We need a target that tells three fixed inductive sensors where a swinging deck stands. It hangs under the deck's flat aluminium underside, which can be tapped where you like.

Datum is the swing axis. One sensor is at radius 115. Two more are at radius 131, 4.5° to either side of it. Their faces are 8 mm across, lie 4 mm below the deck and sense steel at up to 2 mm. At azimuth zero the target is exactly opposite, 180° away.

The inner sensor must be covered from 155° on, in both directions. Each outer one is the limit for one direction: covered from 171° until past the end stop at 175.5°, and clear in the other direction.

The housing reaches radius 107 close under the deck, and a stop buffer begins at radius 139. Quantity: 10 a year.

The switching angles give the outline. To cover the inner sensor from 155°, an arc at radius 115 must reach 180 − 155 = 25° to each side. A tongue at radius 131, 4.5° to each side, reaches its nearer sensor at 171° and leaves it only at 180°, beyond the stop. The other sensor stays clear until 180°. Together they make a flat T.

The sensors need steel, so it is S235, 3 mm thick, which leaves a 1 mm gap to their faces. Laser cutting makes the outline in one piece, so the angles can't shift against each other.

The arc is 12 mm wide, which covers an 8 mm face with 2 mm to spare on each side. It runs from radius 109, clear of the housing; the tongue ends at 137, clear of the buffer. Two M3 screws at ±18° are countersunk from below, so no head stands into the gap as they pass the inner sensor.

The model, in CadQuery:

```python
"""Sensor cam."""

import math
import cadquery as cq

CLEARANCE = {3: 3.4, 4: 4.5, 5: 5.5, 6: 6.6, 8: 9, 10: 11}
SUNK_HEAD = 2.24  # ISO 10642: head over thread diameter
SHEET_T = 3
SLOW_R, SLOW_FROM = 115, 155  # the cam's arc covers the inner sensor from this azimuth on, either way; its edge is also the home mark
LIMIT_R, LIMIT_FROM = 131, 171  # its tongue covers one outer sensor for each direction, from this azimuth to beyond the end stop
CAM_W, CAM_SCREW_ANGLE = 12, 18


def polar(r, angle):
    return r * math.cos(math.radians(angle)), r * math.sin(math.radians(angle))


def sector(inner, outer, half):
    """A piece of a ring, to this angle either way from the cam's middle."""
    return (
        cq.Workplane("XY")
        .moveTo(*polar(inner, -half))
        .lineTo(*polar(outer, -half))
        .threePointArc((outer, 0), polar(outer, half))
        .lineTo(*polar(inner, half))
        .threePointArc((inner, 0), polar(inner, -half))
        .close()
        .extrude(SHEET_T)
    )


arc = sector(SLOW_R - CAM_W / 2, SLOW_R + CAM_W / 2, 180 - SLOW_FROM)
tongue = sector(SLOW_R, LIMIT_R + CAM_W / 2, (180 - LIMIT_FROM) / 2)

cam = (
    arc.union(tongue)
    .faces("<Z")
    .workplane(origin=(0, 0, 0))
    .polarArray(SLOW_R, -CAM_SCREW_ANGLE, 2 * CAM_SCREW_ANGLE, 2)
    .cskHole(CLEARANCE[3], SUNK_HEAD * 3, 90)
)

result = cam
```
